The upper edge of a warehouse robot's long side must be closed round a removable door and must hold the bar behind which the door's lock catches. From the side's centre line and the rails, the door is 534 mm wide and ends at a height of 779 mm; the corner posts have flanges from ±268 mm outward, with M4 clearance holes at ±284 mm, heights 742 and 792 mm, screwed from outside, and the posts' solid parts begin at ±297 mm. The lid's edge hangs outside at 808 mm, the top frame starts at 812 mm, and the lock bar has M5 threads at ±75 mm, height 787.5 mm. The lock pulls outward with about 20 N, the place is visible and often wiped, and 1,000 are needed a year.

This is a visible strip with little load, so I cut it by laser from 2 mm stainless 304, which needs no paint.

It is an arch, 591 mm wide and 106 mm high. The opening leaves 1 mm round the door. The legs are 27.5 mm wide and lie behind the posts' flanges, 1.5 mm short of the solid parts. The top ends at 811 mm, so the lid's edge overlaps it by 3 mm and no gap shows.

Sheet of 2 mm is too thin for M4 threads, and the screws come from outside. Four 5.4 mm holes therefore take self-clinching nuts. These must be the hardened stainless kind made for stainless sheet, as ordinary ones are too soft to grip in 304. Two plain 5.5 mm holes hold the lock bar.

The bridge over the door is 31 mm high. With the bar stiffening its middle, 20 N bends it by about 1.5 mm.

The part in FreeCAD (millimetres):

```python
"""Side band."""

import FreeCAD as App
import Part
from FreeCAD import Vector

BOTH = (-1, 1)
UP, DOWN = Vector(0, 0, 1), Vector(0, 0, -1)
CLEARANCE = {3: 3.4, 4: 4.5, 5: 5.5, 6: 6.6, 8: 9, 10: 11, 16: 16.5}  # ISO 273
CLINCH_SHANK = 5.4


def clear(size, at, depth, along=DOWN):
    return Part.makeCylinder(CLEARANCE[size] / 2, depth, Vector(*at), along)


def clinched(at, depth):
    """The hole for a self-clinching nut M4."""
    return Part.makeCylinder(CLINCH_SHANK / 2, depth, Vector(*at, depth), DOWN)


def symmetric(half):
    """The whole outline from its right half."""
    return [*half, *((-p[0], *p[1:]) for p in reversed(half))]


STRIP = (534, 15, 10)
BAND_T, BAND_TOP = 2, 811
SIDE_BAND_HALF, SIDE_BAND_LOW, SIDE_BAND_SCREW_U, SIDE_BAND_SCREW_V = 296, 705, 284, (742, 792)
HATCH_TOP, HATCH_GAP = 779, 1
LOCK_BAR_V = 787.5
LOCK_BAR_U = 75
SIDE_BAND_NUTS = [(s * SIDE_BAND_SCREW_U, v) for s in BOTH for v in SIDE_BAND_SCREW_V]
SIDE_BAND_HOLES = [*(clinched(p, BAND_T) for p in SIDE_BAND_NUTS), *(clear(5, (s * LOCK_BAR_U, LOCK_BAR_V, BAND_T), BAND_T) for s in BOTH)]


def plate(points, thickness):
    """A plate with a closed outline through (x, y, corner radius)."""
    corners = [Vector(x, y, 0) for x, y, radius in points]
    body = Part.Face(Part.makePolygon([*corners, corners[0]])).extrude(UP * thickness)
    for x, y, radius in points:
        middle = Vector(x, y, thickness / 2)
        body = body.makeFillet(radius, [e for e in body.Edges if e.CenterOfMass.distanceToPoint(middle) < 0.001])
    return body


def side_band_plan():
    """An arch round the door's hatch."""
    half, opening = SIDE_BAND_HALF - 0.5, STRIP[0] / 2 + HATCH_GAP
    return symmetric([(opening, HATCH_TOP + HATCH_GAP, 4), (opening, SIDE_BAND_LOW, 3), (half, SIDE_BAND_LOW, 3), (half, BAND_TOP, 3)])


band = plate(side_band_plan(), BAND_T)
result = band.cut(SIDE_BAND_HOLES)
Part.show(result)
```
